The rotor of a small servo motor has a magnetic core built of sheets, in two packs of 20 mm each. Design the sheet. Angles start at the middle of a magnet.

- The shaft's seat is knurled, 16.08 mm across the knurl; the core is pressed on it and passes 4.5 N m at peak.
- Ten magnets are glued round each pack, every 36°. Each spans 32°, with its inner face at a radius of 13.82 mm and edges 1.6 mm thick. The core must place them evenly.
- The second pack's magnets stand 3° round from the first's. Both packs come from the same tooling and go on in the same press fixture.
- A pack is handled as one piece before pressing, and its ends must be flat.
- It turns at up to 6,000 rpm.
- Needed: 7.8 million sheets a year.

At 7.8 million a year a progressive die is the only sensible tool, and it can also stack the packs. The sheet is 0.5 mm electrical steel, 27.6 mm across with a 16 mm bore, so it grips the shaft with 0.08 mm. Each of the 80 sheets passes only 0.056 N m.

Ten ribs, 0.8 mm wide and 0.6 mm high, stand between the magnets. The gap there is 0.96 mm, so each magnet is placed within about 0.1 mm without a jig, and the ribs stay well below its 1.6 mm edge.

Four 1.5 mm pegs are half-sheared by 0.25 mm and lock each sheet into the next. A pack's last sheet needs plain holes there instead, so that its end stays flat.

Two 2 mm holes fit pins in the press. They sit 1.5° off a magnet's middle. Turned over on the same pins, the second pack lands 3° round, and one die serves both.

The model, in CadQuery:

```python
"""Rotor sheet."""

import math
import cadquery as cq

SHEET_T = 0.5
LOCK_D = 1.5
LOCK_H = 0.25
POLES = 10
STAGGER = 3
CORE_D, CORE_BORE, RIB_W, RIB_H = 27.6, 16, 0.8, 0.6
CORE_LOCK_PCD, CORE_LOCK_ANGLES = 21, (36, 144, 216, 324)
CLOCK_HOLE = 2  # for the press's two pins; half the stagger off a pole, so that the second pack is staggered by turning it over


def polar(radius, angle):
    return radius * math.cos(math.radians(angle)), radius * math.sin(math.radians(angle))


def hole_circle(pcd, count, start=0):
    return [polar(pcd / 2, start + 360 * k / count) for k in range(count)]


CORE_LOCKS = [polar(CORE_LOCK_PCD / 2, angle) for angle in CORE_LOCK_ANGLES]
CLOCK_HOLES = hole_circle(CORE_LOCK_PCD, 2, STAGGER / 2)


def annulus(outside, bore, height):
    return cq.Workplane("XY").circle(outside / 2).circle(bore / 2).extrude(height)


def circles(places, diameter, height, z=0):
    return (
        cq.Workplane("XY", origin=(0, 0, z))
        .pushPoints(places)
        .circle(diameter / 2)
        .extrude(height)
    )


rib = (
    cq.Workplane("XY")
    .box(2 * RIB_H, RIB_W, SHEET_T, centered=(True, True, False))
    .edges("|Z")
    .fillet(SHEET_T / 2)
)
ribs = (  # ribs that space the magnets
    cq.Workplane("XY")
    .polarArray(CORE_D / 2, 180 / POLES, 360, POLES)
    .eachpoint(lambda loc: rib.val().moved(loc), True)
)

sheet = (
    annulus(CORE_D, CORE_BORE, SHEET_T)
    .union(ribs)
    .cut(circles(CLOCK_HOLES, CLOCK_HOLE, SHEET_T))
    .cut(circles(CORE_LOCKS, LOCK_D, LOCK_H))
    .union(circles(CORE_LOCKS, LOCK_D, LOCK_H, SHEET_T))
)

result = sheet
```
